Behind a pool robot's handle a hand needs a smooth hollow, closed off from the works. The same piece anchors the supply cable. Datum: floor under the front axle; y rearward, z up.

- The hand enters through a front opening 176 mm wide, z 233.5 to 277, and from above.
- The rim stops 13.5 mm under the crown surface (z about 290 in the middle, 276 at x = ±90); the sides stay 3.45 mm inside the body surface.
- Screws rise at (±108, 58) into seats at z 243.
- The cable's grommet passes a 20.4 mm hole at (60, 11). Its 32 mm flange bears from below at z 229.9, and its bead needs a wall 2.6 mm thick.
- The lid's two hooks, x 17 to 28 each side, come down at y 71.5 to 78 and catch under a ledge whose lower face is at z 266.5. The latch body needs room above z 273.6 for x within ±48.
- A cable pull of 200 N acts upward. The handle's frame, 0.15 mm above the rim at both sides, takes it from the piece.
- Make 30,000 a year.

The hollow is a bowl with 2.6 mm walls, growing from 88 mm wide at its floor to about 181 mm at the rim, so knuckles meet no corner. ASA suits a piece open to sun and water, and moulding gives the curved wall in one shot.

The cable hole lies outside the bowl's flat floor. A small cup is therefore let down round it to give the grommet a level seat, 2.6 mm thick. A 200 N pull shears the seat round its 28 mm inner edge: 200/(π x 28 x 2.6) = 0.9 MPa.

Two ears 2.6 mm thick reach out to the screws. The bowl's wall flares out over their roots, so each needs a slide in the mould.

Behind the hollow, two eyes 2.6 mm thick take the lid's hooks. Each opening is 12.2 x 7.2 mm, which leaves 0.6 mm beside the hook. The rear wall is cut down above them for the latch.

CAD program (build123d, mm):

```python
"""Cowl."""

import math
from functools import cache
from build123d import *

DRAFT = 0.7
WALL = 2.6
CLEAR = 4.6


def polar(radius, angle, centre=(0, 0)):
    return centre[0] + radius * math.cos(math.radians(angle)), centre[1] + radius * math.sin(math.radians(angle))


RISE, BAND_Z, WIDEST_Y = math.tan(math.radians(16)), 154, 100
SKIN = [(-95, -58, 358, 186, 3.3, 4.6, 0.07), (-40, -48, 346, 182, 3.5, 4.5, 0.10), (0, -40, 335, 177, 3.6, 4.4, 0.14),
        (27, -34, 315, 166, 3.7, 4.2, 0.16), (54, -28, 289, 155, 3.7, 4.0, 0.16), (90, -23, 249, 149, 3.5, 3.9, 0.15),
        (155, -20, 185, 141, 3.0, 3.8, 0.13)]
CROWN = [(-50, 289, 46, 2.5), (20, 290, 48, 2.4), (70, 288, 47, 2.2), (120, 288, 40, 2.3), (180, 289, 28, 2.5),
         (240, 292, 19, 3), (300, 293, 14, 3), (350, 292, 12, 3)]
SKIN_WALL = 3.3
TOP_WALL = 2.8
SEAM = 0.15
LATCH_PIVOT = (78, 276)
HOOK_X, CATCH_Z = (17, 28), 266.5
GROMMET, GROMMET_Z, GROMMET_HOLE = (60, 11), 229.9, 20.4  # the cable's free end, with its coupling, is threaded up through the hole
COWL_SCREW, COWL_SCREW_Z, COWL_DEPTH = (108, 58), 243, 13.5  # its rim lies so far under the crown


def spot(axis, level, u, v):
    """A point at a level along an axis; u, v are the two other coordinates in the order x, y, z."""
    return Vector({"X": (level, u, v), "Y": (u, level, v), "Z": (u, v, level)}[axis])


def lean(length, draft=DRAFT):
    return abs(length) * math.tan(math.radians(draft))


def rect(u0, u1, v0, v1, r=0):
    return [(u0, v0, r), (u1, v0, r), (u1, v1, r), (u0, v1, r)]


def pair(place):
    return [place, (-place[0], place[1])]


def outline(axis, level, points, inset=0.0):
    """A closed wire through (u, v) or (u, v, corner radius), set in by inset."""
    flat = [Vector(p[0], p[1]) for p in points]
    sense = math.copysign(1, sum(a.cross(b).Z for a, b in zip(flat, flat[1:] + flat[:1])))
    corners = []
    for k, p in enumerate(flat):
        come, go = (p - flat[k - 1]).normalized(), (flat[(k + 1) % len(flat)] - p).normalized()
        turn = math.atan2(come.cross(go).Z, come.dot(go)) * sense
        tip = p + Vector(-come.Y - go.Y, come.X + go.X) * (sense * inset / (1 + come.dot(go)))
        r = max(points[k][2] - inset * math.copysign(1, turn), 0.2) if any(points[k][2:]) else 0
        back = r * math.tan(abs(turn) / 2)
        run = [tip - come * back, tip + (go - come).normalized() * (r / math.cos(turn / 2) - r), tip + go * back] if r else [tip]
        corners.append([spot(axis, level, q.X, q.Y) for q in run])
    edges = []
    for run, following in zip(corners, corners[1:] + corners[:1]):
        edges += [Edge.make_three_point_arc(*run)] if len(run) == 3 else []
        edges.append(Edge.make_line(run[-1], following[0]))
    return Wire(edges)


def prism(axis, root, end, points, draft=DRAFT, inset=0.0):
    """An outline extruded from root to end, narrowing by the draft."""
    first = outline(axis, root, points, inset)
    if not draft:
        return Solid.extrude(Face(first), spot(axis, end - root, 0, 0))
    return Solid.make_loft([first, outline(axis, end, points, inset + lean(end - root, draft))], ruled=True)


def block(x0, x1, y0, y1, z0, z1):
    return prism("Z", z0, z1, rect(x0, x1, y0, y1), 0)


def turned(axis, centre, profile):
    """A profile of (radius, level) or (radius, level, corner radius) revolved about an axis."""
    points = [(level, centre[0] + r, *corner) if axis == "X" else (centre[0] + r, level, *corner) for r, level, *corner in profile]
    face = Face(outline("Y" if axis == "Z" else "Z", centre[1], points))
    return Solid.revolve(face, 360, Axis(spot(axis, 0, *centre), spot(axis, 1, 0, 0)))


def peg(axis, root, end, centre, d, draft=DRAFT):
    """A boss, pin or hole, d across at its root."""
    return turned(axis, centre, [(0, root), (d / 2, root), (d / 2 - lean(end - root, draft), end), (0, end)])


def mirrored(*solids):
    """Features on the +x side with their twins."""
    return [*solids, *(s.mirror(Plane.YZ) for s in solids)]


def cut(*solids):
    add(list(solids), mode=Mode.SUBTRACT, clean=False)


def join(*solids):
    add(list(solids), clean=False)


def keep(solid):
    add(solid, mode=Mode.INTERSECT, clean=False)


def common(a, b):
    return Compound(a.intersect(b).solids())


def blend(rows, at):
    """The row at a place between the given ones, on curves that never overshoot them."""
    rates = [[(v - u) / (b[0] - a[0]) for u, v in zip(a[1:], b[1:])] for a, b in zip(rows, rows[1:])]
    slopes = [rates[0], *([2 * p * q / (p + q) if p * q > 0 else 0 for p, q in zip(a, b)] for a, b in zip(rates, rates[1:])), rates[-1]]
    k = max(min(sum(row[0] <= at for row in rows) - 1, len(rows) - 2), 0)
    h = rows[k + 1][0] - rows[k][0]
    t = (at - rows[k][0]) / h
    return [(1 + 2 * t) * (1 - t) ** 2 * a + t * (1 - t) ** 2 * h * p + t * t * (3 - 2 * t) * b + t * t * (t - 1) * h * q
            for a, b, p, q in zip(rows[k][1:], rows[k + 1][1:], slopes[k], slopes[k + 1])]


def level(y, height=0.0):
    """The point (y, z) of a section plane."""
    return y, BAND_Z + height + RISE * y


def skin_point(height, angle, inset=0.0):
    if inset:
        here = skin_point(height, angle)
        along = skin_point(height, angle + 0.1) - skin_point(height, angle - 0.1)
        normal = along.cross(skin_point(height + 0.5, angle) - skin_point(height - 0.5, angle)).normalized()
        outward = along.cross(Vector(0, -RISE, 1)).normalized()
        return here - outward * (inset / outward.dot(normal))
    front, rear, half, full_front, full_rear, taper = blend(SKIN, height)
    u, v = polar(1, angle)
    n, depth, taper = (full_rear, rear - WIDEST_Y, taper) if v > 0 else (full_front, WIDEST_Y - front, 0)
    k = (abs(u) ** n + abs(v) ** n) ** (-1 / n)
    return Vector(half * k * u * (1 - taper * (k * v) ** 2), *level(WIDEST_Y + depth * k * v, height))


def skin_section(height, inset):
    edges = []
    for first, count in ((-162, 16), (-18, 24)):
        angles = [first + 9 * k for k in range(count + 1)]
        ways = [(skin_point(height, a + 0.5, inset) - skin_point(height, a - 0.5, inset)) * 9 for a in (angles[0], angles[-1])]
        edges.append(Edge.make_spline([skin_point(height, a, inset) for a in angles], ways, parameters=list(range(count + 1)), scale=False))
    return Wire(edges)


@cache
def skin(inset=0.0):
    """The smooth body, open-ended above and below."""
    return Solid.make_loft([skin_section(h, inset) for h in range(-92, 153, 12)])


def crown_z(x, y):
    top, drop, n = blend(CROWN, y)
    return top - drop * abs(x / 150) ** n


@cache
def crown(depth=0.0):
    """All that lies under the top surface, or under a surface so far beneath it."""
    sections = []
    for y in range(-66, 375, 40):
        points = []
        for x in range(-200, 201, 25):
            slope = crown_z(x + 0.5, y) - crown_z(x - 0.5, y)
            points.append(Vector(x, y, crown_z(x, y) - depth * math.hypot(1, slope)))
        feet = [points[-1], Vector(200, y, 40), Vector(-200, y, 40), points[0]]
        sections.append(Wire([Edge.make_spline(points, parameters=list(range(len(points)))), *(Edge.make_line(a, b) for a, b in zip(feet, feet[1:]))]))
    return Solid.make_loft(sections)


@cache
def top_room(inset=SKIN_WALL, depth=TOP_WALL):
    return common(skin(inset), crown(depth))


def bowl(inset):
    """The hollow behind the handle, or the outside of its wall."""
    rows = [(232.5, 44, 18), (236, 64, 38), (243, 79, 53), (253, 88, 63.5), (266, 91, 68), (292, 92, 69)]
    ups = (1, 0.93, 0.7, 0.35, 0.08, 0)
    return Solid.make_loft([outline("Z", z + inset * up, rect(-half, half, -90, rear, 0.42 * half), inset * math.sqrt(1 - up * up)) for (z, half, rear), up in zip(rows, ups)])


def above_ear():
    x, y = COWL_SCREW
    return prism("Y", y - 32, y + 14, [*((u, COWL_SCREW_Z + lean(1, 0.55) * (x - 4 - u)) for u in (50, 150)), (150, 280), (50, 280)], 0)


@cache
def make_cowl():
    x, y = COWL_SCREW
    ear = prism("Z", COWL_SCREW_Z - WALL, COWL_SCREW_Z + 2, [(60, y - 30), (x + 7, y - 8, 5), (x + 7, y + 7, 5), (52, y - 6)], 0).cut(above_ear())
    with BuildPart() as cowl:
        add(bowl(-WALL))
        join(peg("Z", GROMMET_Z, 262, GROMMET, GROMMET_HOLE + 12.6, -3), *mirrored(ear))
        cut(bowl(0), peg("Z", GROMMET_Z + WALL, 270, GROMMET, GROMMET_HOLE + 7.6, -3))
        keep(top_room(SKIN_WALL + SEAM, COWL_DEPTH))
        cut(peg("Z", GROMMET_Z - 5, GROMMET_Z + 5, GROMMET, GROMMET_HOLE, 0), *(peg("Z", COWL_SCREW_Z - 4, COWL_SCREW_Z + 1, at, CLEAR, 0) for at in pair(COWL_SCREW)))
        # room for the latch, and two eyes for its hooks behind the hollow
        cut(block(-48, 48, 55, 90, 273.6, 290))
        join(*mirrored(block(HOOK_X[0] - 3.6, HOOK_X[1] + 3.6, 68.8, LATCH_PIVOT[0] + 5, CATCH_Z, CATCH_Z + WALL)))
        cut(*mirrored(block(HOOK_X[0] - 0.6, HOOK_X[1] + 0.6, 71.2, LATCH_PIVOT[0] + 0.4, CATCH_Z, CATCH_Z + WALL)))
    return cowl.part


result = make_cowl()
```
